Please design the seal between a robot joint's housing and its plastic cap.

The housing is a cylinder of 120 mm outside and 110 mm inside diameter. Its end is cut off at a slant, 15° from square, and the seal lies on that cut. The cap's rim is 2.5 mm thick, follows the outer edge of the same slant and stops 2 mm above it. Three M3 screws, 38 mm from the joint's axis, hold it, so the closing force is low.

The seal must keep out splashes and wiping water, and take up the unevenness of a painted casting. Technicians open the cap for service and should be able to fit a new seal without glue or tools. A robot has three of these joints, which makes 300 a year.

A cylinder cut at 15° has an elliptical end, so a round ring would not lie on it. The outline is stretched by 1/cos 15°: 124.2 x 120 mm outside and 113.9 x 110 mm inside. The ring then covers the housing's 5 mm land exactly, and its shape shows the fitter which way round it goes.

Closed-cell EPDM foam does not soak up water and yields under little force. That matters with three M3 screws and a moulded cap, which a solid rubber ring would bow.

The sheet is 3 mm thick. The cap's rim leaves 2 mm, so the foam is squeezed by a third, enough to follow paint and casting. The rim is half as wide as the land and follows its outer edge. If the cap sits 0.5 mm off, the rim overhangs by that much on one side, but 2 mm of it still presses on the foam there, so it still seals.

Rings are laser-cut from flat sheet, which needs no die for 300 a year.

The part in CadQuery (millimetres):

```python
"""Large gasket."""

import math
import cadquery as cq

CAP_SLANT = 15
GASKET_T = 3
r = 60
wall = 5

stretch = 1 / math.cos(math.radians(CAP_SLANT))
sheet = (
    cq.Workplane("XY")
    .ellipse(r * stretch, r)
    .ellipse((r - wall) * stretch, r - wall)
    .extrude(GASKET_T)
)

result = sheet
```
